- Top-speed gear in a three-speed drill gearbox. It idles on its shaft until a sliding neighbour locks to it.
- Shaft journal: 15.96 mm in diameter and 10.2 mm long, between a 20 mm shoulder and a snap ring 18.9 mm across and 1.2 mm thick.
- Mating gear: 27 teeth, module 1.5, 20 degrees, no profile shift, 10 mm wide, at 37.5 mm centres.
- The sliding neighbour comes from the snap ring's side. It has two opposite dogs, 12 mm wide and 4 mm high, between diameters of 22 and 30 mm.
- Engaged at standstill, by hand.
- Torque: 7 N m rated, 40 N m for a moment when the bit jams.
- Idling, it turns up to 2,200 rpm faster than the shaft, in semi-fluid grease.
- 1,200 a year.

Centres of 37.5 mm at module 1.5 make 50 teeth in all, so this gear has 23. A jam puts 40 N m / 17.25 mm = 2.3 kN on the teeth. Over a 10 mm width and with a form factor of 0.33, that is about 470 MPa at the root. Case-hardened 16MnCr5 takes this, and its hard bore also serves as the bearing: 16 mm, ground, with 0.04 mm of clearance on the journal.

A ring 4 mm high stands on the face toward the sliding gear. One straight 14 mm slot across it leaves two dogs and takes the neighbour's 12 mm ones, with 2 mm to spare, so they find their way in by hand. The ring is 22 mm inside, which clears the 18.9 mm snap ring that holds the gear on.

The blank is turned and hobbed, and the slot is milled before hardening. Only the bore is ground afterwards.

The part in FreeCAD (millimetres):

```python
"""Third gear."""

from math import acos, cos, degrees, pi, radians, sin, tan

import FreeCAD as App
import Part
from FreeCAD import Vector

BACKLASH = 0.1


def polar(r, angle):
    return Vector(r * cos(radians(angle)), r * sin(radians(angle)), 0)


def tip_d(module, teeth, shift):
    return module * (teeth + 2 + 2 * shift)


THIRD = (1.5, 23, 0)  # module, teeth, shift
GEAR_W = 10
BORE = 16
DOG_H = 4
DOG_RING = (22, 30)
DOG_SLOT = 14


def toothed(m, n, shift):
    """The outline of involute teeth; one lies on +x."""
    base, root, tip = m * n / 2 * cos(radians(20)), m * (n / 2 - 1.25 + shift), tip_d(m, n, shift) / 2

    def involute(r):
        return tan(acos(base / r)) - acos(base / r)

    def half(r):
        return degrees((pi / 2 + 2 * shift * tan(radians(20)) - BACKLASH / m) / n + involute(m * n / 2) - involute(r))

    mid = (base + tip) / 2
    outline = []
    for a in [360 * k / n for k in range(n)]:
        outline += [
            Part.LineSegment(polar(root, a - half(base)), polar(base, a - half(base))),
            Part.Arc(polar(base, a - half(base)), polar(mid, a - half(mid)), polar(tip, a - half(tip))),
            Part.Arc(polar(tip, a - half(tip)), polar(tip, a), polar(tip, a + half(tip))),
            Part.Arc(polar(tip, a + half(tip)), polar(mid, a + half(mid)), polar(base, a + half(base))),
            Part.LineSegment(polar(base, a + half(base)), polar(root, a + half(base))),
            Part.Arc(
                polar(root, a + half(base)), polar(root, a + 180 / n), polar(root, a + 360 / n - half(base))
            ),
        ]
    return Part.Wire([curve.toShape() for curve in outline])


gear = Part.Face(toothed(*THIRD)).extrude(Vector(0, 0, GEAR_W)).cut(Part.makeCylinder(BORE / 2, GEAR_W))

ring = Part.makeCylinder(DOG_RING[1] / 2, DOG_H, Vector(0, 0, GEAR_W)).cut(
    Part.makeCylinder(DOG_RING[0] / 2, DOG_H, Vector(0, 0, GEAR_W))
)
ring.rotate(Vector(0, 0, 0), Vector(0, 0, 1), 90)  # puts the seams in the slot
dogs = ring.cut(Part.makeBox(DOG_SLOT, 40, DOG_H, Vector(-DOG_SLOT / 2, -20, GEAR_W)))

result = gear.fuse(dogs)
Part.show(result)
```
